Two wrist axes of a robot arm cross in this piece: a belt pulley bends the wrist about y with 12 N m peak, and the hand swings ±25° about x on a 12 mm axle. From the crossing point, the front support bearing (15 × 24 × 5 mm) lies at y = −26 to −31, and the pulley, with a 9 × 13 mm hole 5 mm deep and an M4 screw, seats on an end face at y = −38. The axle runs in two flanged bushes (14 mm outside, flange 20 × 1 mm) between shoulders at x = −15.5 and x = 16, an 8 mm shaft nose turns in a third bush (10 mm outside, flange 15 × 1 mm) against a gear hub at y = 15.5, and gear teeth keep everything near x = −14.5 within 14 mm of the x axis. Forty are needed a year.

Both bearing lines must stay square to each other, so block and shaft are one piece. I mill it from 7075, since only 2.5 mm of wall remains beside the 14 mm bush bore.

The block is 19 mm square. Its corners reach 13.4 mm from the x axis and so clear the gear teeth. It ends at x = −14.5 and 15, which leaves 1 mm for each bush flange. A 15 mm boss carries the third bush.

Toward the front, an 18 mm shaft steps down at y = −26 to a 14.96 mm journal, which slides into the bearing and is held by retaining compound. The end has four flats, 0.08 mm under the pulley's hole. The step behind them stays 0.3 mm clear, so the pulley seats on the end face alone. At 12 N m the flats twist with about 50 MPa.

CAD program (CadQuery, mm):

```python
"""Wrist cross. The front pulley bends the wrist by its trunnion; it carries the tilt axle, and the nose of the input shaft."""

import cadquery as cq

PITCH = {4: 0.7}  # ISO 261 coarse
BOND = 0.02  # the play of a seat that takes retaining compound; a journal has twice as much
SMALL_BEARING = (15, 24, 5)
JOURNAL = SMALL_BEARING[0] / 2 - BOND  # the radius of a pin that is bonded into a 6802
BUSH, BUSH_FLANGE = (12, 14, 7), (20, 1)  # ISO 3547 flanged bush: bore, outside, length; its flange
WRIST_BELT = 8
FOREARM_FRONT = (-32, -27)
BEARING_LIP = 1
MITRE_SEAT = (15.5, 25)
CROSS, AXLE_FLANGE, PILOT_BUSH, PILOT_FLANGE, FLATS = 9.5, (16, 23), (8, 10, 7.5), (15, 1), (9, 13)  # half the cross's block; the flange's face and diameter; ISO 3547
FLATS_PLAY, HUB_RELIEF = 0.08, 0.3  # a wrist pulley seats on its shaft's end alone, clear of the step behind the flats
WRIST_HUB_BOLT = (4, 10, 4)  # diameter, length, grip


def thread_depth(bolt):
    d, length, grip = bolt
    return length - grip + 3.5 * PITCH[d]


def flats(play=0):
    """A shaft end with four flats."""
    return cq.Sketch().rect(FLATS[0] - play, FLATS[1] - play).vertices().fillet(2)


def trunnion(start, face):
    """A shaft of the wrist: shoulder, bearing seat, and the pulley's flats."""
    shoulder = -BEARING_LIP - SMALL_BEARING[2]
    return (
        cq.Workplane("XZ", origin=(0, -start, 0))
        .circle(9)
        .extrude(abs(face) + shoulder - start)
        .faces("<Y")
        .workplane()
        .circle(JOURNAL)
        .extrude(1 - HUB_RELIEF - shoulder)
        .faces("<Y")
        .workplane()
        .placeSketch(flats(FLATS_PLAY))
        .extrude(WRIST_BELT - 3 + HUB_RELIEF)
        .faces("<Y")
        .workplane()
        .hole(WRIST_HUB_BOLT[0], thread_depth(WRIST_HUB_BOLT))
    )


low, high, boss = BUSH_FLANGE[1] - MITRE_SEAT[0], AXLE_FLANGE[0] - BUSH_FLANGE[1], MITRE_SEAT[0] - PILOT_FLANGE[1]

pilot_boss = cq.Workplane("XZ", origin=(0, CROSS, 0)).circle(PILOT_FLANGE[0] / 2).extrude(CROSS - boss)
axle_bore = cq.Workplane("YZ", origin=(low, 0, 0)).circle(BUSH[1] / 2).extrude(high - low)
pilot_bore = cq.Workplane("XZ").circle(PILOT_BUSH[1] / 2).extrude(-boss)

cross = (
    cq.Workplane("YZ", origin=(low, 0, 0))
    .rect(2 * CROSS, 2 * CROSS)
    .extrude(high - low)
    .union(trunnion(CROSS, FOREARM_FRONT[0]))
    .union(pilot_boss)
    .cut(axle_bore)
    .cut(pilot_bore)
)

result = cross
```
